We need the rear wall of a small fighting robot's pelvis, one a year. Take the point midway between the two hip axes as datum.

The axes run fore and aft at 34 mm to each side. On each, a free disc 18 mm across lies against your front face, with eight M2 threads at 45° steps on a 13 mm circle. A 6 mm screw head stands 3.5 mm out of its middle. Above, the edge of a horizontal 3.04 mm plate meets the same face, its mid-plane 30.5 mm up, with M2 threads at 27 and 44.5 mm to each side. Its round middle pokes out rearward, 38.1 mm wide at your front face.

A 4 mm lead runs upright down your rear face at 11 mm to each side, and has to be tied there, 5 mm up, with a 2.5 x 1 mm cable tie. The chest turns above, from 35 mm up. Stay less than 10 mm below the axes, where the legs swing. A hard landing puts 60 N up or down on one hip.

Every interface lies in one plane, so a flat plate does the job: 1.52 mm 6061-T6, laser-cut, 97 mm wide and 35.3 mm high. Its top edge at 32.8 mm stays 2.2 mm under the turning chest.

Each hip disc takes five M2 screws on the upper half of its circle. At 60 N that is 12 N a screw, or 4 MPa of bearing pressure in the sheet. The plate can therefore end 2.5 mm below the axes. The 7 mm hole for the screw head would break through that edge anyway, so it is cut open downward.

A notch 38.4 mm wide, open at the top, lets the horizontal plate's round middle through. It has relieved corners. Four 2.2 mm holes take the screws into that plate's edge.

For each lead there are two slots of 1.6 x 3.2 mm with a 4 mm web between them. The tie goes round web and lead, so no extra clip is needed.

CAD program (CadQuery, mm):

```python
"""Pelvis back."""

import math
import cadquery as cq

THIN = 1.52
THICK = 3.04
CLEAR = {2: 2.2, 2.5: 2.7, 3: 3.2}
MARGIN = 2.3
TAB_PLAY, RELIEF = 0.3, 0.6
CORNER, BREAK = 1, 0.3
SERVO_H = 32
HORN_RISE = 4.5
HORN_PCD = 13
HEAD_CLEAR = 7
HORN_FACE = SERVO_H / 2 + HORN_RISE
HIP_X, PELVIS_W, PELVIS_BOTTOM = 34, 97, -2.5
PELVIS_SCREW_X, BULGE_R = (-44.5, -27, 27, 44.5), 28
UPPER_HALF = range(0, 181, 45)
ANCHOR_AT, ANCHOR_SLOT = (11, 5), (1.6, 3.2)  # where each leg's lead is tied to the pelvis
CHEST_BOTTOM = 35
FLOOR_TOP = CHEST_BOTTOM + THIN
BRIDGE_TOP = FLOOR_TOP - HORN_RISE
LEAD_D = 4


def sin(degrees):
    return math.sin(math.radians(degrees))


def cos(degrees):
    return math.cos(math.radians(degrees))


def on_horn(angles):
    return [(HORN_PCD / 2 * cos(a), HORN_PCD / 2 * sin(a)) for a in angles]


BRIDGE_MID = BRIDGE_TOP - THICK / 2

top, chord = BRIDGE_MID + MARGIN, 2 * math.sqrt(BULGE_R ** 2 - HORN_FACE ** 2)
notch_w, notch_l = chord + TAB_PLAY, 2 * THICK + 2
notch_bottom = BRIDGE_MID - THICK / 2
relief_x = (notch_w - RELIEF) / 2

plate = (
    cq.Workplane("XY")
    .moveTo(0, (PELVIS_BOTTOM + top) / 2)
    .rect(PELVIS_W, top - PELVIS_BOTTOM)
    .extrude(THIN)
    .edges("|Z")
    .fillet(CORNER)
)

# An open slot with relieved corners for the bridge
plate = (
    plate.pushPoints([(0, notch_bottom + notch_l / 2)])
    .rect(notch_w, notch_l)
    .cutThruAll()
    .pushPoints([(-relief_x, notch_bottom), (relief_x, notch_bottom)])
    .circle(RELIEF)
    .cutThruAll()
)

plate = (
    plate.pushPoints([(x, BRIDGE_MID) for x in PELVIS_SCREW_X])
    .circle(CLEAR[2] / 2)
    .cutThruAll()
)

# Where the plate ends just past the axis, the hole for the centre screw opens to that edge
plate = (
    plate.pushPoints([(s * HIP_X + x, y) for s in (1, -1) for x, y in on_horn(UPPER_HALF)])
    .circle(CLEAR[2] / 2)
    .cutThruAll()
    .pushPoints([(s * HIP_X, -HEAD_CLEAR / 2) for s in (1, -1)])
    .slot2D(2 * HEAD_CLEAR, HEAD_CLEAR, 90)
    .cutThruAll()
)

anchor_dx = (LEAD_D + ANCHOR_SLOT[0]) / 2
anchors = (
    cq.Sketch()
    .push([(s * ANCHOR_AT[0] + dx, ANCHOR_AT[1]) for s in (1, -1) for dx in (-anchor_dx, anchor_dx)])
    .rect(*ANCHOR_SLOT)
    .reset()
    .vertices()
    .fillet(BREAK)
)

result = plate.cut(cq.Workplane("XY").placeSketch(anchors).extrude(THIN))
```
